Two of these arms are built a year. Each reaches forward from the top of a post and carries a hanging test manikin.

The datum is the centre of the level cross pin from which the load hangs.
- Pin: 10 mm diameter, running left to right.
- Post: 50 mm square tube. Its front face is 395 mm behind the pin and its top 36 mm above it. The arm is joined to that face for good.
- Two 3 mm plates, 50 mm long, lie against the arm's sides round the pin. Their outer faces are 56 mm apart.
- The load hangs from the pin by a 20 mm round eye, which bears on the pin's top and rocks 20° every way.
- Load: 614 N downward.
- The front end must be safe to bump into.
- Room air and vacuum; no trapped air.

The plates fix the width at 50 mm, and 50 × 50 × 2 tube in S235 matches the post. At the post the moment is 614 × 0.395 = 243 N m, which gives about 43 MPa.

The tube is sawn to 435 mm, so it runs 40 mm past the pin. That leaves 15 mm in front of the plates for welding, and room for a push-in end plug. The 10.2 mm pin hole lies 6 mm below the tube's middle.

The eye hangs from inside the tube, so the lower wall needs an opening. That wall's outer face is 24 mm below the point where the eye bears. At 20° the eye's flank reaches 24 × tan 20° + 10 / cos 20° = 19.4 mm from the middle, so a 40 mm hole clears it. The same hole lets the air out once the ends are closed.

CAD program (FreeCAD, mm):

```python
"""Boom. The origin is the middle of the end at the post; z runs forward along the tube and y up, so the pin's centre is at (0, -6, 395)."""

import FreeCAD as App
import Part
from FreeCAD import Vector

X = Vector(1, 0, 0)
Y = Vector(0, 1, 0)
HANGER_Z = 1962
EYE_WAY = 40
HANGER_HOLE = 10.2
TUBE = 50  # hollow section
TUBE_WALL, INNER_CORNER = 2, 2
REAR_Y = 420
BOOM_Z, BOOM_NOSE = 1968, 40
BOOM_LONG = REAR_Y - TUBE / 2 + BOOM_NOSE


def rounded_bar(wide, corner):
    """A square bar along z, centred on the axis, with its long edges rounded."""
    bar = Part.makeBox(wide, wide, BOOM_LONG, Vector(-wide / 2, -wide / 2, 0))
    long_edges = [e for e in bar.Edges if abs(e.Length - BOOM_LONG) < 1e-6]
    return bar.makeFillet(corner, long_edges)


holes = [
    ((-TUBE / 2, HANGER_Z - BOOM_Z, BOOM_LONG - BOOM_NOSE), X, HANGER_HOLE, TUBE),
    ((0, -TUBE / 2, BOOM_LONG - BOOM_NOSE), Y, EYE_WAY, TUBE_WALL),
]

section = rounded_bar(TUBE, TUBE_WALL + INNER_CORNER)
section = section.cut(rounded_bar(TUBE - 2 * TUBE_WALL, INNER_CORNER))
for at, way, diameter, depth in holes:
    section = section.cut(Part.makeCylinder(diameter / 2, depth + 1, Vector(*at), way))

result = section
Part.show(result)
```
